This is the outer body of the female end of a 10 A, 250 V mains cord for dry indoor racks; its nose enters a server's inlet and must be 23 × 15.8 mm and at least 18 mm long, with the two upper corners cut 5.2 mm at 45°. Measured from the nose's face toward the cord, it encloses a rigid contact housing (20.8 × 13.2 mm, from 1.5 to 19.6 mm), its cap (21 × 12 mm, to 21 mm, with fences to 30 mm), crimps ending at 25.8 mm and three cores that gather into a 6.4 mm PVC jacket starting at 40 mm, while pins of 2 × 4 mm enter at x ±7, z −2 and x 0, z +2 mm. It may be 80 mm long, is pulled out by hand with up to 50 N, holds the cord against 60 N and sideways bending, and is needed 500,000 times a year.

Flexible PVC, moulded over the wired insert, insulates it and fuses to the PVC jacket, so no clamp is needed. The jacket is buried from 40 to 70 mm: 60 N / (π × 6.4 × 30 mm²) = 0.10 MPa.

The nose is 19 mm long. Its three slots are 3 × 5.2 mm, flared by 0.3 mm a side at the face to catch the pins. Behind a 24.6 × 17 mm collar the body narrows to a 17.2 × 15.6 mm waist and flares to a 21.6 × 18.8 mm flange, which gives the fingers an edge to pull on; four ribs above and four below, about 0.9 mm high, add grip.

The tail tapers from 15 to 13.6 mm. Four pairs of staggered notches let it bend gradually, over a 1.1 mm sleeve that covers the jacket. They open up and down, as the mould does, and the flanks have 1° of draft from a parting at mid height.

The part in CadQuery (millimetres):

```python
"""Connector body."""

from math import cos, radians, sin, tan
import cadquery as cq

POLE_PITCH, EARTH_OFFSET = 14, 4
NOSE_W, NOSE_H, NOSE_L, NOSE_BEVEL, NOSE_R = 23, 15.8, 19, 5.2, 3.5
KEY_R = 1.2
POLES = [(-POLE_PITCH / 2, -EARTH_OFFSET / 2), (POLE_PITCH / 2, -EARTH_OFFSET / 2), (0, EARTH_OFFSET / 2)]
SEATS = [(x, 0, z) for x, z in POLES]
DRAFT, CORE_DRAFT, EDGE_R, PARTING_R = 1, 0.55, 0.6, 15
SKIN = 1.5  # PVC in front of the contact housing
SLOT_W, SLOT_H, SLOT_LEAD = 3, 5.2, 0.3
PANEL_W, PANEL_Y, PANEL_DEPTH = 14, 5, 0.3
SEAM_W, SEAM_H = 0.3, 0.05  # the parting seam on each flank of the nose, within its width
SHROUD_W = 28.5
C13_GRIP = [(21, 24.6, 17, 4), (25, 22.6, 16.6, 3.8), (29, 20.2, 16.2, 3.5), (33, 17.8, 15.8, 3.2), (35.5, 17.2, 15.6, 3.2)]
FLANGE, FLANGE_T, FLARE_L = (21.6, 18.8, 4), 1.8, 5  # the flange's width, height and corner radius first
FLARE = [(0, 0), (0.25, 0.06), (0.48, 0.24), (0.68, 0.56), (0.84, 0.87), (1, 1)]  # share of its length, share of its rise
RIBS, RIB_PITCH, RIB_W, RIB_H, RIB_L, RIB_STEP, RIB_AHEAD, RIB_DRAFT = 4, 3, 1.8, 0.9, 12.6, 0.8, 10, 4
TAIL_D, TAIL_END_D, TAIL_END, TAIL_R = 15, 13.6, 70, 0.8
NOTCHES, NOTCH_PITCH = 4, 5
C13_NOTCH = (3, 6.5, 0.7, 0.4)
SLEEVE_T = 1.1  # PVC under the notches
JACKET_D = 6.4
CORE_D = 2
LAY_R = 1.2
JACKET_BEHIND = 4.5  # from the waist
EARTH_BOW = 5.5  # slack that makes the earth core the last to pull taut
STRIP_T, BEND_R, BOX_W, BOX_H, BOX_Y, BOX_L = 0.5, 1, 4.4, 6.8, 13.8, 3.4
NECK_L, NECK_H, TAPER_L = 4.2, 2.6, 1.2
BARREL_L, BARREL_W, BARREL_H, BARREL_R = 3.2, 2.8, 2, 0.8
OUTER_R, WEB_Z = BEND_R + STRIP_T, -BOX_H / 2
NECK_Y = BOX_Y + BOX_L
BARREL_Y = NECK_Y + NECK_L + TAPER_L
BARREL_END = BARREL_Y + BARREL_L
WIRE_Z = WEB_Z + BARREL_H / 2
HOUSING_END = 19.6
WALL = 1.2
BRIDGE_T = 3
BRIDGE_R = 0.4
LEAD_IN = 0.3
CHAMBER_H = 4.8
CHAMBER_R = 0.6
CAP_W, CAP_H, CAP_BEVEL, CAP_T = 21, 12, 3.7, 1.4
LIP_W, LIP_H, LIP_L, LATCH_W, LATCH_T, LATCH_L, LATCH_PLAY, HOOK_RAMP = 3.2, 0.7, 6.5, 2.4, 1, 8.3, 0.15, 1.2
LIP_Z = BOX_H / 2 + WALL + LIP_H
FENCE_T, FENCE_W, FENCE_L = 1.8, 9, 9  # on the cap's back
C13_LEAD = (WIRE_Z, BARREL_END, BARREL_END + 0.5, C13_GRIP[-1][0] + JACKET_BEHIND)


def across(y):
    """The plane across an end at y; its normal points to the mating face."""
    return cq.Plane.named("XZ", (0, y, 0))


def symmetric(half):
    """A face from the points of its right half."""
    points = [*half, *[(-u, v) for u, v in reversed(half)]]
    return cq.Face.makeFromWires(cq.Wire.makePolygon([cq.Vector(u, v, 0) for u, v in points], close=True))


def rectangle(w, h, r=0, at=(0, 0)):
    """A rectangle, its corners rounded if asked for."""
    face = cq.Face.makeFromWires(cq.Workplane().center(*at).rect(w, h).val())
    return face.fillet2D(r, face.Vertices()) if r else face


def joined(face, *others):
    """One face from several that overlap."""
    return face.fuse(*others).clean().Faces()[0]


def extruded(section, y0, y1):
    """A section run straight from y0 to y1."""
    return cq.Workplane(obj=cq.Solid.extrudeLinear(section.moved(across(y0).location), cq.Vector(0, y1 - y0, 0)))


def lofted(stretch, ruled=False):
    """A loft through wires, each given with its y."""
    return cq.Workplane(obj=cq.Solid.makeLoft([wire.moved(across(y).location) for y, wire in stretch], ruled))


def drafted(section, y, length, draft=CORE_DRAFT):
    """A section run from y towards the mating face, narrowed by its draft; a negative length runs the other way."""
    start = section.outerWire()
    end = start.offset2D(-abs(length) * tan(radians(draft)), "intersection")[0]
    return lofted([(y, start), (y - length, end)], ruled=True)


def slab(y0, y1):
    """All the room from y0 to y1, its ends square."""
    return extruded(rectangle(2 * SHROUD_W, 2 * SHROUD_W), y0, y1)


def seated(part, seats=SEATS):
    """The same part in each of the seats."""
    first, *others = [part.translate(seat) for seat in seats]
    for other in others:
        first = first.union(other)
    return first


def outline(w, h, r, bevel=0):
    """Section with flanks drafted from the parting at mid height, and two keying bevels if asked for."""
    x, lean = w / 2, tan(radians(DRAFT))
    top = [(x - (h / 2 - bevel) * lean, h / 2 - bevel), (x - bevel, h / 2)] if bevel else [(x - h / 2 * lean, h / 2)]
    section = symmetric([(x - h / 2 * lean, -h / 2), (x, 0), *top])
    section = section.fillet2D(KEY_R if bevel else r, [v for v in section.Vertices() if v.Y > 1])
    section = section.fillet2D(r, [v for v in section.Vertices() if v.Y < 0.01 - h / 2])
    return section.fillet2D(PARTING_R, [v for v in section.Vertices() if abs(v.Y) < 0.01])


def span(y0, y1):
    """The room from y0 to y1, its two ends drafted from the parting."""
    side = cq.Plane.named("YZ", (-SHROUD_W, (y0 + y1) / 2, 0))
    section = outline(y1 - y0, SHROUD_W, 0.5).moved(side.location)
    return cq.Workplane(obj=cq.Solid.extrudeLinear(section, cq.Vector(2 * SHROUD_W, 0, 0)))


def band(section, y0, y1, r):
    """A length of one section, its ends drafted and their edges rounded."""
    return (
        extruded(section, y0 - 1, y1 + 1)
        .intersect(span(y0, y1))
        .edges("|X")
        .edges("<Z")
        .fillet(r)  # runs on round both rims
    )


def rib(length):
    return (
        cq.Workplane(origin=(0, 0, -RIB_H))
        .rect(length, RIB_W)
        .extrude(2 * RIB_H, taper=RIB_DRAFT)
        .faces(">Z")
        .edges()
        .fillet(EDGE_R)
    )


def tail(start, width, first, past, web):
    """Strain relief; each pair of notches lies in the two quadrants that the pair before left whole."""
    end = TAIL_END - 0.4
    part = (
        cq.Workplane()
        .polyline([(0, start - 1), (TAIL_D / 2, start - 1), (TAIL_END_D / 2, end), (0, TAIL_END + 0.4)])
        .close()
        .revolve(360, (0, 0, 0), (0, 1, 0))
        .edges(cq.selectors.NearestToPointSelector((0, end, 0)))
        .fillet(TAIL_R)
    )
    depth = TAIL_D / 2 - web
    narrowing = 2 * depth * tan(radians(DRAFT))
    for n in range(NOTCHES):
        notch = (
            cq.Workplane(origin=((-1) ** n * (TAIL_D / 2 - past), start + first + n * NOTCH_PITCH, TAIL_D / 2))
            .rect(TAIL_D, width)
            .workplane(offset=-depth)
            .rect(TAIL_D - narrowing, width - narrowing)
            .loft(ruled=True)
        )
        part = part.cut(notch).cut(notch.rotate((0, 0, 0), (0, 1, 0), 180))
    sleeve = cq.Workplane(across(start)).circle(JACKET_D / 2 + SLEEVE_T).extrude(start + 1 - TAIL_END)
    return part.union(sleeve)


def grip(front, rows, notch):
    """Collar, waisted and ribbed grip, flared flange and tail."""
    (collar_end, *collar), (waist, *slim) = rows[0], rows[-1]
    flange_y = waist + FLARE_L
    flange_end = flange_y + FLANGE_T
    flare = [(waist + FLARE_L * along, *[a + (b - a) * out for a, b in zip(slim, FLANGE)]) for along, out in FLARE]
    part = band(outline(*collar), front, waist, EDGE_R / 2).intersect(slab(front - 1, collar_end))
    for stretch in (rows, flare):
        part = part.union(lofted([(y, outline(*sizes).outerWire()) for y, *sizes in stretch]))
    part = part.union(band(outline(*FLANGE), waist, flange_end, EDGE_R).intersect(slab(flange_y, flange_end + 1)))
    for n in range(RIBS):
        z = (rows[1][2] + (slim[1] - rows[1][2]) * n / (RIBS - 1)) / 2
        upper = rib(RIB_L - n * RIB_STEP).translate((0, waist - RIB_AHEAD + n * RIB_PITCH, z))
        part = part.union(upper).union(upper.rotate((0, 0, 0), (0, 1, 0), 180))
    return part.union(tail(flange_end, *notch))


def lay_point(pole, y):
    """Where a pole's core lies in the jacket."""
    angle = radians((210, 330, 90)[pole])
    return cq.Vector(LAY_R * cos(angle), y, LAY_R * sin(angle))


def core(lead, pole):
    """A core on its way from the end of its insulation into the jacket."""
    z, stripped, bend, jacket = lead
    a, b = [cq.Vector(*SEATS[pole]) + cq.Vector(0, y, z) for y in (stripped, bend)]
    c, pull = lay_point(pole, jacket), cq.Vector(0, (jacket - bend) / 3, 0)
    middle = (b + c) * 0.5 + cq.Vector(0, 0, EARTH_BOW if pole == 2 else 0)
    path = cq.Wire.assembleEdges([cq.Edge.makeLine(a, b), cq.Edge.makeBezier([b, b + pull, middle, c - pull, c])])
    return cq.Workplane(cq.Plane(a, (1, 0, 0), (0, 1, 0))).circle(CORE_D / 2).sweep(path)


def channel(width, height, r):
    """Open U of contact strip; r is its outside radius."""
    x, top, floor = width / 2, WEB_Z + height, WEB_Z + STRIP_T
    section = symmetric([(x, WEB_Z), (x, top), (x - STRIP_T, top), (x - STRIP_T, floor)])
    section = section.fillet2D(r, [v for v in section.Vertices() if abs(v.Y - WEB_Z) < 0.01])
    return section.fillet2D(r - STRIP_T, [v for v in section.Vertices() if abs(v.Y - floor) < 0.01])


def box_section(grow=0):
    """The outside of a contact's box, larger by grow all round."""
    return rectangle(BOX_W + 2 * grow, BOX_H + 2 * grow, OUTER_R + grow)


def make_socket_contact():
    """The open neck and the crimp barrel of a contact, with its wire; the rest lies within the housing"""
    neck, taper_y = channel(BOX_W, NECK_H, OUTER_R), NECK_Y + NECK_L
    taper = [(taper_y, neck.outerWire()), (BARREL_Y, channel(BARREL_W, NECK_H, BARREL_R).outerWire())]
    seam = (  # where the wings meet
        cq.Workplane(across(BARREL_Y))
        .transformed(offset=(0, WEB_Z + BARREL_H, 0), rotate=(0, 0, 45))
        .rect(STRIP_T, STRIP_T)
        .extrude(-BARREL_L)
    )
    barrel = extruded(rectangle(BARREL_W, BARREL_H, BARREL_R, at=(0, WIRE_Z)), BARREL_Y, BARREL_END).cut(seam)
    return extruded(neck, NECK_Y, taper_y).union(lofted(taper, ruled=True)).union(barrel)


def lips(play=0):
    """A lip on each outer chamber; run on through the cap, they are the windows that free its hooks."""
    section = rectangle(LIP_W, 2 * LIP_H, at=(0, LIP_Z - LIP_H))
    return seated(drafted(section, HOUSING_END + CAP_T, CAP_T + LIP_L + play), SEATS[:2])


def lead_in():
    """The chamfer at a chamber's mouth."""
    return drafted(box_section(LEAD_IN), HOUSING_END, LEAD_IN, 45)


def housing_blank():
    bridge = rectangle(POLE_PITCH, BRIDGE_T)
    places = [cq.Location(cq.Vector(x, z, 0)) for x, z in POLES]
    chamber = rectangle(BOX_W + 2 * WALL, CHAMBER_H + 2 * WALL, CHAMBER_R + WALL)
    front = joined(*[chamber.moved(place) for place in places], bridge)
    back = joined(*[box_section(WALL).moved(place) for place in places], bridge)
    back = back.fillet2D(BRIDGE_R, [v for v in back.Vertices() if abs(abs(v.Y) - BRIDGE_T / 2) < 0.01])
    return (
        drafted(front, HOUSING_END, HOUSING_END - SKIN)
        .union(drafted(back, HOUSING_END, HOUSING_END - BOX_Y + WALL))
        .union(lips().intersect(slab(0, HOUSING_END)))
        .cut(seated(lead_in()))
    )


def fences(y):
    """A wall between each two crimps, against stray strands; the two also divide the thick PVC of the grip."""
    fence = drafted(rectangle(FENCE_T, FENCE_W, 0.5), y, -FENCE_L, DRAFT)
    return seated(fence, [(-POLE_PITCH / 4, 0, 0), (POLE_PITCH / 4, 0, 0)])


def make_latch():
    """A latch of the cap, with the ramp of its hook."""
    height, lean = LATCH_T + LIP_H, tan(radians(CORE_DRAFT))
    latch = drafted(rectangle(LATCH_W, height, at=(0, LIP_Z + LATCH_T - height / 2)), HOUSING_END, LATCH_L)
    tip, top, drop = HOUSING_END - LATCH_L, LIP_Z + LATCH_L * lean, LIP_H + HOOK_RAMP * lean
    ramp = (
        cq.Workplane("YZ")
        .polyline([(tip - HOOK_RAMP, top + drop), (tip + 2 * HOOK_RAMP, top - 2 * drop), (tip - HOOK_RAMP, top - 2 * drop)])
        .close()
        .extrude(LATCH_W, both=True)
    )
    return latch.cut(ramp)


def make_housing_cap():
    """Comb that is laid on the necks of the crimped contacts; each plug's cone and its neck shut a chamber's mouth"""
    back, rim = HOUSING_END + CAP_T, WEB_Z + NECK_H
    above = cq.Workplane(origin=(0, HOUSING_END, rim)).rect(2 * BOX_H, 2 * BOX_H).extrude(2 * BOX_H)
    plug = lead_in().intersect(above).union(extruded(box_section(-STRIP_T), NECK_Y, back))
    gaps = (
        cq.Workplane(across(HOUSING_END))
        .pushPoints([(x, z + rim - CAP_H / 2) for x, z in POLES])
        .rect(BOX_W, CAP_H)
        .extrude(-CAP_T)
    )
    return (
        extruded(outline(CAP_W, CAP_H, KEY_R, CAP_BEVEL), HOUSING_END, back)
        .cut(gaps)
        .union(fences(back))
        .union(seated(plug))
        .union(seated(make_latch(), SEATS[:2]))
        .cut(lips(LATCH_PLAY))
    )


def cord_end(lead):
    """The three cores and the jacket, as they lie in a body."""
    jacket = cq.Workplane(cq.Plane((0, lead[-1], 0), (0, 0, -1), (0, 1, 0))).circle(JACKET_D / 2).extrude(TAIL_END)
    return [*[core(lead, pole) for pole in range(3)], jacket]


def slots():
    """The three mouths in the C13's face."""
    mouth = (
        cq.Workplane("XZ")
        .rect(SLOT_W + 2 * SLOT_LEAD, SLOT_H + 2 * SLOT_LEAD)
        .workplane(offset=-SLOT_LEAD)
        .rect(SLOT_W, SLOT_H)
        .loft(ruled=True)
    )
    return seated(mouth.union(extruded(rectangle(SLOT_W, SLOT_H), 0, SKIN)))


def connector_blank():
    panel = cq.Workplane(origin=(0, PANEL_Y, -NOSE_H / 2)).box(PANEL_W, NOSE_L, PANEL_DEPTH, centered=(True, False, False))
    return (
        extruded(outline(NOSE_W - 2 * SEAM_H, NOSE_H, NOSE_R, NOSE_BEVEL), 0, NOSE_L + 1)
        .union(extruded(rectangle(NOSE_W, SEAM_W), 0, NOSE_L + 1))
        .cut(panel)
        .union(grip(NOSE_L, C13_GRIP, C13_NOTCH))
    )


body = connector_blank()
for room in (slots(), housing_blank(), make_housing_cap(), seated(make_socket_contact()), *cord_end(C13_LEAD)):
    body = body.cut(room)

result = body
```
